First gear after the motor in a dryer timer; 300,000 a year. It turns in the floor of the case and drives an upright arbor. Heights in mm from the inner face of the floor, mm throughout.

- Floor: 2 thick, with a 6.2 hole as the only lower bearing. The gear stands on the floor and must not project behind it.
- Motor pinion: acetal, 11 teeth, module 0.6, profile shift +0.3, 9.9 from the axis, teeth from 0.2 to 3.2. Reduction 2.
- Arbor: plugs in from above; 3.6 diameter with two flats 2.3 apart, from 3.2 down to −1.8. It has no other support at this end, so it must be held upright.
- Torque on the arbor: 33 N mm.
- Dry running; flame class V-0; moulds without side-moving parts.

Halving the motor's speed takes 22 teeth. With a profile shift of −0.3 against the pinion's +0.3, the centre distance stays at 9.9 mm. The material is glass-filled polyester, PBT-GF30 V0, unlike the acetal it meshes with.

The wheel has its own 6 mm journal, which runs 1.8 mm deep in the floor and ends 0.2 mm short of its back. A shoulder 9 mm across and 0.2 mm high carries the wheel, so the teeth do not rub on the floor.

The socket runs through both teeth and journal. That gives the arbor 5 mm of guidance, where the toothed disc alone would give 3 mm. Two flats with 0.05 mm of play drive it with little lost motion. Teeth, journal and socket all draw along the axis from one mould half, so they stay concentric.

The part in FreeCAD (millimetres):

```python
"""Transfer wheel. z = 0 is the underside of the teeth, 0.2 above the inner face of the floor."""

from math import acos, cos, degrees, radians, sin, tan
import FreeCAD as App
import Part
from FreeCAD import Vector

WALL = 2
PLAY = 0.2
FINE = 0.6
SHIFT = 0.3
BACKLASH = 0.15
TRANSFER_TEETH = 22
WEB = 1.5
TRANSFER_W = 3
ARBOR_D = 4
ARBOR_KEY_D = 3.6
ARBOR_FLATS = 2.3
ARBOR_PLAY = 0.05
TRANSFER_JOURNAL_D = 6


def polar(length, angle):
    return Vector(length * cos(radians(angle)), length * sin(radians(angle)), 0)


def gear(module, teeth, shift):
    """Involute teeth of 20 degrees; the first points along x."""
    pitch, pressure = module * teeth / 2, radians(20)
    base, root, tip = pitch * cos(pressure), pitch + module * (shift - 1.25), pitch + module * (shift + 1)

    def flank(r, side, turn):
        roll = acos(min(1, base / r))
        half = 90 / teeth + degrees((2 * shift * tan(pressure) - BACKLASH / 2) / teeth + tan(pressure) - pressure - tan(roll) + roll)
        return polar(r, turn + side * half)

    low = max(root, base)
    middle = (low + tip) / 2
    outline = []
    for n in range(teeth):
        turn = 360 * n / teeth
        if root < base:
            outline.append(Part.LineSegment(flank(root, -1, turn), flank(base, -1, turn)))
        outline += [
            Part.Arc(flank(low, -1, turn), flank(middle, -1, turn), flank(tip, -1, turn)),
            Part.Arc(flank(tip, -1, turn), polar(tip, turn), flank(tip, 1, turn)),
            Part.Arc(flank(tip, 1, turn), flank(middle, 1, turn), flank(low, 1, turn)),
        ]
        if root < base:
            outline.append(Part.LineSegment(flank(base, 1, turn), flank(root, 1, turn)))
        outline.append(Part.Arc(flank(root, 1, turn), polar(root, turn + 180 / teeth), flank(root, -1, turn + 360 / teeth)))
    return Part.Face(Part.Wire([curve.toShape() for curve in outline]))


# It stands on a shoulder, with its own journal in the case's floor, and its socket holds the arbor upright
shoulder = Part.makeCylinder(TRANSFER_JOURNAL_D / 2 + WEB, PLAY, Vector(0, 0, -PLAY))
journal = Part.makeCylinder(TRANSFER_JOURNAL_D / 2, WALL, Vector(0, 0, -WALL))
flats = ARBOR_FLATS + ARBOR_PLAY
socket = Part.makeCylinder((ARBOR_KEY_D + ARBOR_PLAY) / 2, 2 * TRANSFER_W, Vector(0, 0, -TRANSFER_W)).common(
    Part.makeBox(flats, ARBOR_D, 2 * TRANSFER_W, Vector(-flats / 2, -ARBOR_D / 2, -TRANSFER_W))
)
wheel = (
    gear(FINE, TRANSFER_TEETH, -SHIFT)
    .extrude(Vector(0, 0, TRANSFER_W))
    .fuse(shoulder)
    .fuse(journal)
    .cut(socket)
    .removeSplitter()
)

result = wheel
Part.show(result)
```
